A vehicle's tow pin runs in a guide flange; this plate holds the flange and hands the towing shock to the vehicle's deck.

Requirements, from the centre of the top face:
- The flange has a spigot 45.95 mm in diameter and 10 long, and four M6 screws on a 60 mm circle at 45°. It presses sideways with up to 5.9 kN.
- The deck lies on top, with M6 screws at (±40, ±35); they take 3.3 kN sideways together.
- End walls touch at x = ±72. Each has M4 screws at y = -32, 0, 32 and 4.1 mm locating holes, 5 deep, at y = ±39, all 4 mm below the top.
- Side plates touch at y = ±45, each with one M4 screw at x = 0, 4 mm below the top.
- Two wire clips hang underneath on M3 screws at (-51, -32) and (-10, -32).
- Room below: 10 mm from the top face.
- Indoor air with dust; 500 pieces a year.

The worst load is 5.9 kN on the flange's seat. In an 8 mm plate with a 46 mm bore that is 5,900 / (46 x 8) = 16 MPa, so mild steel is ample. S235 also gives the M6 deck screws 8 mm of thread, more than their diameter.

The blank is laser-cut 1 mm too large all round and its edges are milled to 144 x 90 mm, because the walls bear on them. The seat is bored afterwards, for 0.05 mm of play on the spigot; a laser edge would not hold that.

All screws at the edges sit at mid-thickness, which leaves 2 mm round each M4. Dowels 10 mm long are pressed 6 mm into the end faces, in 3.97 mm holes drilled and reamed in a jig, so that the walls line up before they are screwed.

The clips' M3 threads are blind, which keeps the top face whole under the deck. The plate is powder coated, with the seat, the milled edges, the threads and the dowel holes masked: a coat of 0.06 mm or more a side would take at least 0.12 mm off the bore, and the spigot would no longer go in.

The model, in FreeCAD:

```python
"""Top plate. z = 0 is its underside; the brief measures from the top face, at z = 8."""

import math

import FreeCAD as App
import Part
from FreeCAD import Vector

CORE = {3: 2.5, 4: 3.3, 5: 4.2, 6: 5}
TAP_RUN = 2.5  # a blind hole is drilled this much deeper than it is tapped
FACE_TAP, FACE_TAP_RUN = 5, 1  # blind M3 holes in the underside
DRILL_POINT = 118
EDGE = 0.4  # broken edges
BOX_L = 160
BOX_W = 106
PLATE_T = 8
INNER_L, INNER_W = BOX_L - 2 * PLATE_T, BOX_W - 2 * PLATE_T
END_SCREW_YS = (-32, 0, 32)
FRAME_TAP = 10
DECK_HOLES = [(x, y) for x in (-40, 40) for y in (-35, 35)]  # M6, for the vehicle's deck
DOWEL_PRESS = 3.97
DOWEL_DEPTH = 8
TOP_DOWEL_YS = (-39, 39)
FLANGE_PCD = 60
SPIGOT_D = 46
CLIP_REACH = 8
HARNESS_Y = -40
TOP_CLIP_XS = (-51, -10)


def polar(radius, angle):
    return radius * math.cos(math.radians(angle)), radius * math.sin(math.radians(angle))


def corners(circle):
    """Four places on a bolt circle, at 45 degrees to the axes."""
    return [polar(circle / 2, 45 + 90 * k) for k in range(4)]


def point_length(d):
    return d / 2 / math.tan(math.radians(DRILL_POINT / 2))


TOP_CLIP_TAPS = [(x, HARNESS_Y + CLIP_REACH) for x in TOP_CLIP_XS]
TOP_EDGE_TAPS = [((s * INNER_L / 2, y, PLATE_T / 2), (s, 0, 0)) for s in (-1, 1) for y in END_SCREW_YS] + [
    ((0, s * INNER_W / 2, PLATE_T / 2), (0, s, 0)) for s in (-1, 1)]
TOP_EDGE_DOWELS = [((s * INNER_L / 2, y, PLATE_T / 2), (s, 0, 0)) for s in (-1, 1) for y in TOP_DOWEL_YS]


def facing(at, way):
    """A place whose z axis points along way."""
    return App.Placement(Vector(*at), App.Rotation(Vector(0, 0, 1), Vector(*way)))


def blind_hole(d, depth):
    down = Vector(0, 0, -1)
    bore = Part.makeCylinder(d / 2, depth, Vector(0, 0, 0), down)
    point = Part.makeCone(d / 2, 0, point_length(d), Vector(0, 0, -depth), down)
    return bore.fuse(point).removeSplitter()


def tapped_hole(size, depth, run=TAP_RUN):
    core, drilled = CORE[size], depth + run
    thread = Part.makeCylinder(size / 2, depth, Vector(0, 0, 0), Vector(0, 0, -1))
    return thread.fuse(blind_hole(core, drilled)).removeSplitter()


def cut_at(part, mouths, hole):
    return part.cut([hole.transformed(facing(*mouth).toMatrix()) for mouth in mouths])


def underneath(places):
    """Mouths in the face z = 0."""
    return [((x, y, 0), (0, 0, -1)) for x, y in places]


def drill_through(part, places, d):
    return part.cut([Part.makeCylinder(d / 2, PLATE_T + 2, Vector(x, y, -1)) for x, y in places])


def rims(part, d):
    """The round edges of that diameter."""
    return [e for e in part.Edges if isinstance(e.Curve, Part.Circle) and abs(e.Curve.Radius - d / 2) < 1e-3]


def face_edges(part):
    """The edges of a plate's two faces."""
    return [e for e in part.Edges if abs(e.CenterOfMass.z - PLATE_T / 2) > PLATE_T / 2 - 1e-3]


top = Part.makeBox(INNER_L, INNER_W, PLATE_T, Vector(-INNER_L / 2, -INNER_W / 2, 0))
top = drill_through(top, [(0, 0)], SPIGOT_D)
top = top.makeChamfer(EDGE, face_edges(top))
top = drill_through(top, corners(FLANGE_PCD) + DECK_HOLES, 6)
top = cut_at(top, TOP_EDGE_TAPS, tapped_hole(4, FRAME_TAP))
top = cut_at(top, TOP_EDGE_DOWELS, blind_hole(DOWEL_PRESS, DOWEL_DEPTH))
ends = [e for e in rims(top, DOWEL_PRESS) if abs(abs(e.Curve.Center.x) - INNER_L / 2) < 1e-3]
top = top.makeChamfer(EDGE, ends)
top = cut_at(top, underneath(TOP_CLIP_TAPS), tapped_hole(3, FACE_TAP, FACE_TAP_RUN))

result = top.removeSplitter()
Part.show(result)
```
